In the base joint of a robot, this gear takes the motor's torque to the hollow input shaft of a reducer. It meshes with a pinion of 22 teeth, module 2, at 94 mm between axes, and must reduce the speed about 3.3 times. Measured from the shaft's flange, which is 100 mm across: six M6 threads on an 88 mm circle; a pilot of 71.98 mm; above it a 70 mm seat for a ball bearing, whose inner ring, 76.4 mm outside, begins at 23 mm and needs a shoulder. The housing's ceiling is also at 23 mm. Peak torque is 62 N m, reversing, at up to 1,040 rpm. The pair may have 0.05 mm of play at the pitch circle, half of it from this gear. It runs in grease. Yearly need: 400.

94 mm with 22 teeth of module 2 leaves 72 teeth, a ratio of 3.27 and a tip diameter of 148 mm. The tooth force is 62 / 0.072 = 860 N. On an 18 mm face that bends the teeth by less than 100 MPa, so wear and play matter more than strength. Hence 16MnCr5, turned, hobbed and case-hardened, with the bore ground first and the flanks then ground true to it by a gear shop. Each tooth is 0.025 mm thin.

The bore is 72 mm: it passes over the bearing's seat and centres on the pilot. A collar of 76 mm rises 5 mm above the teeth to 23 mm and is the inner ring's shoulder, so no spacer is needed. The screw heads sink 8 mm into counterbores, on a 10 mm web, and stay below the top face.

The part in CadQuery (millimetres):

```python
"""J1 wheel."""

import math
import cadquery as cq

LEAD = 0.8
CLEAR = {3: 3.4, 4: 4.5, 5: 5.5, 6: 6.6, 8: 9, 10: 11, 12: 13.5}


def polar(r, angle):
    return (r * math.cos(math.radians(angle)), r * math.sin(math.radians(angle)))


J1_MODULE, J1_WHEEL = 2, 72
GEAR_ROOF = 166
GEAR_BACKLASH = 0.025  # off the thickness of each tooth, on both gears: together 0.05 mm of play at the pitch circle


def gear_gaps(module, teeth, width):
    """A disc less an involute gear of 20 degrees, with a tooth on +X."""
    pitch, angle = module * teeth / 2, math.radians(20)
    base, root, tip = pitch * math.cos(angle), pitch - 1.25 * module, pitch + module + 0.2

    def half(r):
        a = math.acos(min(base / r, 1))
        return math.degrees((math.pi * module / 2 - GEAR_BACKLASH) / (2 * pitch) + math.tan(angle) - angle - math.tan(a) + a)

    radii = [root + (tip - root) * (k / 5) ** 1.5 for k in range(6)]
    gear = cq.Workplane("XY")
    for a in (360 * k / teeth for k in range(teeth)):
        gear = (
            gear.spline([polar(r, a - half(r)) for r in radii])
            .threePointArc(polar(tip, a), polar(tip, a + half(tip)))
            .spline([polar(r, a + half(r)) for r in reversed(radii)])
            .threePointArc(polar(root, a + 180 / teeth), polar(root, a + 360 / teeth - half(root)))
        )
    gear = gear.close().extrude(width)
    return cq.Workplane("XY").circle(tip + 2).extrude(width).cut(gear)


WHEEL_Z, WHEEL_WIDTH, WHEEL_WEB, WHEEL_BORE = 143, 18, 10, 72  # its bore passes over the bearing's seat
WHEEL_TIP = J1_MODULE * (J1_WHEEL + 2) / 2
HUB_RADIUS, HUB_FILLET = 38, 0.5

wheel = (
    cq.Workplane("XZ")
    .moveTo(WHEEL_BORE / 2, LEAD)
    .lineTo(WHEEL_BORE / 2 + LEAD, 0)
    .lineTo(WHEEL_TIP - 1, 0)
    .lineTo(WHEEL_TIP, 1)
    .lineTo(WHEEL_TIP, WHEEL_WIDTH - 1)
    .lineTo(WHEEL_TIP - 1, WHEEL_WIDTH)
    .lineTo(HUB_RADIUS + HUB_FILLET, WHEEL_WIDTH)
    .tangentArcPoint((HUB_RADIUS, WHEEL_WIDTH + HUB_FILLET), relative=False)
    .lineTo(HUB_RADIUS, GEAR_ROOF - WHEEL_Z)
    .lineTo(WHEEL_BORE / 2, GEAR_ROOF - WHEEL_Z)
    .close()
    .revolve(360, (0, 0, 0), (0, 1, 0))
    .cut(gear_gaps(J1_MODULE, J1_WHEEL, WHEEL_WIDTH))
)

# screws
wheel = (
    wheel.copyWorkplane(cq.Workplane("XY", origin=(0, 0, WHEEL_WIDTH)))
    .polarArray(88 / 2, 0, 360, 6)
    .cboreHole(CLEAR[6], 10.5, WHEEL_WIDTH - WHEEL_WEB, WHEEL_WIDTH + 1)
)

result = wheel
```
